Part: the swinging member that carries a drive wheel's gearbox on a 500 kg transport robot. Take the wheel's axis as datum, with distances along the robot.

The gearbox has a 90 mm pilot and six M6 threads on a 109 circle. The pivot sleeve, 44 mm across, lies 230 ahead at the same height. A 12.7 mm arm to the front castor lies against the inner face. It has M10 threads at 200 and 246 ahead, 38 above and below the axis, and holes for 12 mm dowels at 223 ahead, 42 above and below. A mudguard is held by M6 screws 76 ahead and behind.

The wheel, 200 mm across, has its middle 52 mm outboard of this plate's. It pushes up with as much as 1.9 kN, and the drive reacts with 120 N·m. The part swings 2.5° each way. A bulkhead stands 267.6 ahead. The floor plate's top is 65 below the axis, and is cut away within 105 of it. Wet floors. 200 a year.

All but the wheel lies in one plane here, so a plate does the job: 15.88 mm S235, laser-cut to outline. The gearbox and pivot seats are then bored in one set-up, because their distance and parallelism aim the wheel. Both get 0.5 mm lead-ins. Against the wet floors the plate is painted once the pivot sleeve is welded in, with the bores, threads and bolted faces masked.

Between the seats the plate narrows to a neck 72 high. At 141 mm from the axle it bends with 1,900 × 0.141 + 120 = 388 N·m. That gives 28 MPa. The wheel's 52 mm overhang also twists the neck with 1,900 × 0.052 = 99 N·m, or 19 MPa of shear, and the drive's pull of 120 / 0.1 = 1,200 N bends it sideways with 62 N·m, or 21 MPa. Taken together at one point these make about 60 MPa, a quarter of the 235 MPa at which S235 yields, so the neck can be slim and leave room around it.

The front end widens to 116 so that the arm's four screws and two dowels stand well apart. It ends 261 ahead, 6.6 mm short of the bulkhead. The dowel holes are 12 mm, for a press fit in this plate, so the pins are already in place when the module slides on. Round the gearbox the plate reaches 65 below the axis, but only where the floor is open. A nose behind the gearbox carries the rear mudguard thread.

The part in FreeCAD (millimetres):

```python
"""Rocker. Its origin is the wheel's axis; x runs along the robot to the rear, so what lies ahead has a negative x."""

import FreeCAD as App
import Part
from FreeCAD import Vector
from math import cos, radians, sin, tan

ROCKER_T = 15.88
CLEAR = {3: 3.4, 4: 4.5, 5: 5.5, 6: 6.6, 8: 9, 10: 11, 12: 13.5}
LEAD = 0.5
WHEEL_D = 200
AXLE_Z = WHEEL_D / 2
PIVOT_Y = -230
ROCKER_R = 65
ROCKER_NECK = 36
ARM_HALF = 58
ARM_END = -186
NOSE_Y = -261
ARM_SCREWS = [(y, AXLE_Z + z) for y in (-200, -246) for z in (-38, 38)]
ARM_DOWELS, ARM_DOWEL_D = [(-223, AXLE_Z + z) for z in (-42, 42)], 12
GEARBOX_PILOT = 90
GEARBOX_PCD = 109
SLEEVE_D = 44
MUDGUARD_SCREW = 76
SIDES = (1, -1)


def shifted(spots, x, y):
    return [(x + u, y + v) for u, v in spots]


def ring(pcd, count, start=0):
    return [(pcd / 2 * cos(radians(start + 360 * k / count)), pcd / 2 * sin(radians(start + 360 * k / count))) for k in range(count)]


def outline(corners):
    """A closed face through (x, y, radius)."""
    points = [Vector(x, y, 0) for x, y, radius in corners]
    arcs = []
    for i, (x, y, radius) in enumerate(corners):
        p = points[i]
        back = (points[i - 1] - p).normalize()
        ahead = (points[(i + 1) % len(points)] - p).normalize()
        angle = back.getAngle(ahead) / 2
        reach = radius / tan(angle)
        middle = p + (back + ahead).normalize() * (radius / sin(angle) - radius)
        arcs.append((p + back * reach, middle, p + ahead * reach))
    edges = []
    for i, (start, middle, end) in enumerate(arcs):
        edges.append(Part.LineSegment(arcs[i - 1][2], start).toShape())
        edges.append(Part.Arc(start, middle, end).toShape())
    return Part.Face(Part.Wire(edges))


def holes(shape, d, spots):
    return shape.cut([Part.makeCylinder(d / 2, ROCKER_T + 2, Vector(x, y, -ROCKER_T / 2 - 1)) for x, y in spots])


def upright(corners, t):
    return outline(corners).translated(Vector(0, 0, -t / 2)).extrude(Vector(0, 0, t))


half = [(NOSE_Y, -ARM_HALF, 12), (ARM_END, -ARM_HALF, 20), (ARM_END + 45, -ROCKER_NECK, 40), (-ROCKER_R, -ROCKER_NECK, 15), (-ROCKER_R / 2, -ROCKER_R, 40), (ROCKER_R / 2, -ROCKER_R, 40)]
rocker = upright([*half, (MUDGUARD_SCREW + 16, 0, 14), *[(x, -y, r) for x, y, r in half[::-1]]], ROCKER_T)
rocker = holes(rocker, GEARBOX_PILOT, [(0, 0)])
rocker = holes(rocker, SLEEVE_D, [(PIVOT_Y, 0)])
rocker = rocker.makeChamfer(LEAD, [e for e in rocker.Edges if isinstance(e.Curve, Part.Circle) and len(e.Vertexes) == 1])
rocker = holes(rocker, CLEAR[6], ring(GEARBOX_PCD, 6, 30))
rocker = holes(rocker, CLEAR[10], shifted(ARM_SCREWS, 0, -AXLE_Z))
rocker = holes(rocker, ARM_DOWEL_D, shifted(ARM_DOWELS, 0, -AXLE_Z))
rocker = holes(rocker, 6, [(s * MUDGUARD_SCREW, 0) for s in SIDES])

result = rocker
Part.show(result)
```
